Please design the gear that passes the drive to the output wheel of a micro servo. It turns freely on a fixed, hardened 1 mm pin at about 280 rpm. Both mates are acetal, on one axis 6.6 mm away, with 20° teeth. Heights are from our gear's underside.

The driver has 10 teeth, module 0.3, is 3.86 mm across and reaches up to z = 1.55. The reduction there is 3.4:1. The output wheel has 24 teeth, module 0.4, is 10.52 mm across and runs from z = 1.7 to 4.95; the reduction is 3:1. On their reference circles the driver's teeth are 0.58 mm thick and the output wheel's 0.69 mm.

Faces 2.3 mm across limit the gear along the pin, at z = −0.05 and z = 5.0. The pinions below end at z = −0.15 or lower. The housing leaves a radius of 5.4 mm up to z = 1.6 and, away from the output wheel, 2.3 mm above that.

At stall the output wheel takes 192 N mm, which puts 43 N on our teeth. Silicone grease, dry surroundings, 500,000 a year.

The two reductions fix the teeth: 34 of module 0.3 on the wheel and 8 of module 0.4 on the pinion above it. The wheel is 10.54 mm across with a 1.5 mm face, which leaves 0.2 mm under the output wheel.

The 8 small teeth take the 43 N. I estimate 89 MPa at their roots, still to be tested. Plain nylon would not bear that; with 30% glass it has about 110 MPa, and it pairs well with acetal. Moulding makes both sets of teeth in one piece, so no joint has to carry the torque.

The pinion runs up to z = 4.95 and covers the output wheel's whole face. Its end also serves as the thrust face, with 0.05 mm of play at each end of the gear. The bore is 1.04 mm, which leaves 0.7 mm of wall below the tooth roots.

Four gates in a ring fill the wheel evenly. They break off in wells 0.35 mm deep, just outside the lower thrust face.

CAD program (build123d, mm):

```python
"""Third gear."""

from collections import namedtuple
from math import acos, cos, hypot, pi, radians, sin, sqrt, tan
from build123d import *

PIN_CENTRES = 6.6  # output to gear pin
MOTOR_CENTRES = 5  # gear pin to motor
Stage = namedtuple("Stage", "module pinion wheel centres tooth pinion_d wheel_d z face")
STAGES = [
    Stage(0.2, 8, 42, MOTOR_CENTRES, 0.39, 2.16, 8.6, 13.75, 0.65),  # motor pinion to first gear
    Stage(0.25, 11, 42, PIN_CENTRES, 0.48, 3.48, 10.64, 14.6, 0.85),  # first to second gear
    Stage(0.3, 10, 34, PIN_CENTRES, 0.58, 3.86, 10.54, 15.65, 1.5),  # second to third gear
    Stage(0.4, 8, 24, PIN_CENTRES, 0.67, 4.19, 10.52, 17.35, 3.25),  # third gear to output
]
PRESSURE_ANGLE = radians(20)
BACKLASH, ROOT_CLEARANCE = 0.15, 0.3  # in modules
HUB_D = 2.3  # thrust faces; on this gear the hub lies inside the pinion
PINION_OVER = 0.05  # a pinion stands past its wheel, unless hub_top ends it sooner, as here
RUN = 0.04  # bore over shaft, from ground core pins
BORE_LEAD_IN = 0.1
GATES, GATE_D, GATE_PIP, WELL_D, WELL_DEPTH = 4, 0.5, 0.3, 1, 0.35  # pin gates in a ring; each breaks off in a well, whose floor lies 0.5 or more from the next piece
GATE_R = 1.75
TRAIN_TOP = STAGES[3].z + STAGES[3].face
PIN_D = 1
UP = (Align.CENTER, Align.CENTER, Align.MIN)
DOWN = (Align.CENTER, Align.CENTER, Align.MAX)


def level(z):
    return Plane.XY.offset(z)


def polar(r, angle):
    return r * cos(angle), r * sin(angle)


def involute(angle):
    return tan(angle) - angle


def base_radius(module, teeth):
    return module * teeth / 2 * cos(PRESSURE_ANGLE)


def toothed_outline(module, teeth, tooth, tip_r, foot_r, root_r, first_gap):
    """A disc less its tooth gaps: involute flanks down to foot_r, which run on smoothly into a round root."""
    base_r, end_r = base_radius(module, teeth), tip_r + 0.1 * module

    def half_gap(r):
        return (pi - tooth / module) / teeth - involute(PRESSURE_ANGLE) + involute(acos(base_r / r))

    radii = [foot_r + (end_r - foot_r) * (k / 5) ** 1.5 for k in range(6)]
    x, y = polar(foot_r, half_gap(foot_r))
    drop = 4 / 3 * (x - root_r)
    narrow = y - drop * tan(half_gap(foot_r) + acos(base_r / foot_r))
    with BuildSketch() as gap:
        with BuildLine():
            for side in (1, -1):
                Spline([polar(r, side * half_gap(r)) for r in radii])
            Bezier((x, y), (x - drop, narrow), (x - drop, -narrow), (x, -y))
            Polyline(polar(end_r, half_gap(end_r)), (tip_r + module, 0), polar(end_r, -half_gap(end_r)))
        make_face()
    with BuildSketch() as outline:
        Circle(tip_r)
        with PolarLocations(0, teeth, first_gap):
            add(gap.sketch, mode=Mode.SUBTRACT)
    return outline.sketch


def root_radius(stage, mate_d):
    return stage.centres - mate_d / 2 - ROOT_CLEARANCE * stage.module


def pinion_outline(stage):
    foot_r = base_radius(stage.module, stage.pinion)
    return toothed_outline(stage.module, stage.pinion, stage.tooth, stage.pinion_d / 2, foot_r, root_radius(stage, stage.wheel_d), 180 / stage.pinion)


def wheel_outline(stage):
    """Its round root begins where the pinion's tip leaves the flank."""
    teeth, pinion_base = stage.pinion + stage.wheel, base_radius(stage.module, stage.pinion)
    working_angle = acos(base_radius(stage.module, teeth) / stage.centres)
    tooth = stage.module * (pi + teeth * (involute(working_angle) - involute(PRESSURE_ANGLE)) - BACKLASH) - stage.tooth
    foot_r = hypot(base_radius(stage.module, stage.wheel), stage.centres * sin(working_angle) - sqrt((stage.pinion_d / 2) ** 2 - pinion_base ** 2))
    return toothed_outline(stage.module, stage.wheel, tooth, stage.wheel_d / 2, foot_r, root_radius(stage, stage.pinion_d), 180)


def lead_in(d, z, way, size=BORE_LEAD_IN):
    """The cone that eases the mouth of a hole at height z; the hole runs up (1) or down (-1) from there."""
    with BuildPart() as cone:
        with Locations(Location((0, 0, z), (0 if way > 0 else 180, 0, 0))):
            Cone(d / 2 + size, d / 2 - size, 2 * size, align=UP)
    return cone.part


def gate_well():
    """A well in the face z = 0, with the pip that its gate leaves."""
    with BuildPart() as well:
        Cone(WELL_D / 2, WELL_D / 2 - WELL_DEPTH / 4, WELL_DEPTH, align=UP)
        with Locations((0, 0, WELL_DEPTH)):
            Cylinder(GATE_D / 2, GATE_PIP, align=DOWN, mode=Mode.SUBTRACT)
    return well.part


driven = STAGES[2]
driving = STAGES[3]
hub_top = TRAIN_TOP
shaft_d = PIN_D
gate_r = GATE_R

teeth_top, top = min(driving.z + driving.face + PINION_OVER, hub_top) - driven.z, hub_top - driven.z
with BuildPart() as gear:
    extrude(wheel_outline(driven), driven.face)
    with BuildSketch(level(driven.face)):
        add(pinion_outline(driving))
    extrude(amount=teeth_top - driven.face)
    Cylinder(HUB_D / 2, top, align=UP)
    Cylinder((shaft_d + RUN) / 2, top, align=UP, mode=Mode.SUBTRACT)
    add(lead_in(shaft_d + RUN, 0, 1), mode=Mode.SUBTRACT)
    with PolarLocations(gate_r, GATES):
        add(gate_well(), mode=Mode.SUBTRACT)

result = gear.part
```
